People haul a pool robot out of the water by its cable. Two clamps in a row must hold the cable, so that no pull reaches its watertight gland. Design the clamp's upper part; 10,000 are needed a year.

- The cable is round, 11 mm thick, with a soft jacket. It passes at 38° to the horizontal.
- Below it is a fixed saddle with a half-round groove of 9.8 mm at the same slope. The saddle's two posts have level tops, at the height of the cable's axis, 12 mm either side of it.
- Each post takes a 3.5 mm thread-forming screw from above.
- The next clamp stands 13 mm further along, measured level, and 10.2 mm lower.
- Pull on the cable: 220 N, shared by both clamps.
- It stands in pool water inside the hull, out of the sun.

Each clamp has to hold 110 N by friction. The cable is gripped above and below; with a friction of 0.4 that takes 110 / (2 x 0.4) = 140 N of squeeze, easy for two screws. The groove is 9.8 mm like the saddle's, so an 11 mm cable is pressed in by 1.2 mm when the ears meet the posts. The screws then stop on solid plastic and can't crush the cores. From there on only the jacket's own spring grips the cable, however tight the screws are. Whether 1.2 mm gives 140 N, and still does once the jacket has settled, isn't shown: before the mould is made, a wet cable that has sat in both clamps for some weeks must be pulled with 220 N. If it slips, the groove must be tighter.

The groove slopes at 38° with the cable, while the ears stay level on the posts. An upright cap would bite into the jacket with its edges.

A 3 mm wall arches over the cable between ears 3 mm thick. The piece is 33 mm long and 8 mm wide, which leaves 5 mm to the next clamp. The ears end flush with the arch: if they stood out by 0.5 mm, they would leave a thread of plastic, under 0.3 mm thick, across the groove's lower end. There the top of the groove meets the end face at only 52°, a sharp edge against the squeezed jacket. The groove's rims are therefore rounded by 0.5 mm at both ends, so that they don't cut it.

PA6 is tough and gives a little without cracking. It is injection-moulded and parted under the ears. The groove's sides open by 5° as seen along the cable, which is 3.9° straight downward, so it draws straight off the core.

The part in build123d (millimetres):

```python
"""Cable clamp."""

import math
from build123d import *

WALL = 3  # over the cable, and in the ears
DRAFT = 0.75
STEP_LEAN = 5  # of the groove's sides, seen along the cable
CLEAR = {2.9: 3.2, 3: 3.4, 3.5: 3.9, 4: 4.5, 4.2: 4.6}
CLAMP_SCREW_Y = 12
CLAMP_BORE = 9.8
CABLE_SLOPE = 38
RIM_R = 0.5  # at the groove's ends, to spare the jacket


def tan(degrees):
    return math.tan(math.radians(degrees))


def post(d, start, end, draft=DRAFT):
    """A round boss or core pin along z: d across at start, and slimmer by its draft towards end."""
    slim = d / 2 - abs(end - start) * tan(draft)
    with BuildPart() as part:
        with BuildSketch(Plane.XZ):
            Polygon((0, start), (d / 2, start), (slim, end), (0, end), align=None)
        revolve(axis=Axis.Z)
    return part.part


def pad(x0, x1, y0, y1, start, end, r=0, draft=DRAFT):
    """A rectangular rib, lug or pocket along z: of full size at start, and slimmer by its draft towards end."""
    with BuildPart() as part:
        with BuildSketch(Plane.XY.offset(start)):
            with Locations(((x0 + x1) / 2, (y0 + y1) / 2)):
                RectangleRounded(x1 - x0, y1 - y0, r) if r else Rectangle(x1 - x0, y1 - y0)
        extrude(amount=end - start, taper=draft)
    return part.part


def cable_groove(d, way):
    """A U along the cable, about the middle of a clamp, open upward (way 1) or downward (-1)."""
    slope, lean, r = math.radians(CABLE_SLOPE), math.radians(STEP_LEAN), d / 2
    side, start = r * math.cos(lean), -way * r * math.sin(lean)  # here the sides run smoothly into the round
    mouth = side + abs(12 * way - start) * tan(STEP_LEAN)
    with BuildPart() as groove:
        with BuildSketch(Plane((0, 0, 0), (0, 1, 0), (math.cos(slope), 0, -math.sin(slope)))):
            with BuildLine():
                ThreePointArc((-side, start), (0, -way * r), (side, start))
                Polyline((side, start), (mouth, 12 * way), (-mouth, 12 * way), (-side, start))
            make_face()
        extrude(amount=22, both=True)
    return groove.part


def on_rim(edge):
    """Whether an edge runs round an end of the groove; the arch's own edges lie further from the cable's axis."""
    at, slope = edge @ 0.5, math.radians(CABLE_SLOPE)
    return abs(at.X) > 3.5 and math.hypot(at.Y, at.X * math.sin(slope) + at.Z * math.cos(slope)) < CLAMP_BORE / 2 + 1


with BuildPart() as clamp:
    add(cable_groove(CLAMP_BORE + 2 * WALL, -1))
    add(pad(-5, 5, -18, 18, -1, WALL, draft=0))  # ears
    add(pad(-4, 4, -CLAMP_SCREW_Y - 4.5, CLAMP_SCREW_Y + 4.5, 0, 20, r=3), mode=Mode.INTERSECT)  # cuts ears and arch flush
    add(cable_groove(CLAMP_BORE, -1), mode=Mode.SUBTRACT)
    fillet(clamp.edges().filter_by(on_rim), RIM_R)
    with Locations((0, CLAMP_SCREW_Y), (0, -CLAMP_SCREW_Y)):
        add(post(CLEAR[3.5], 0, WALL, 0), mode=Mode.SUBTRACT)

result = clamp.part
```
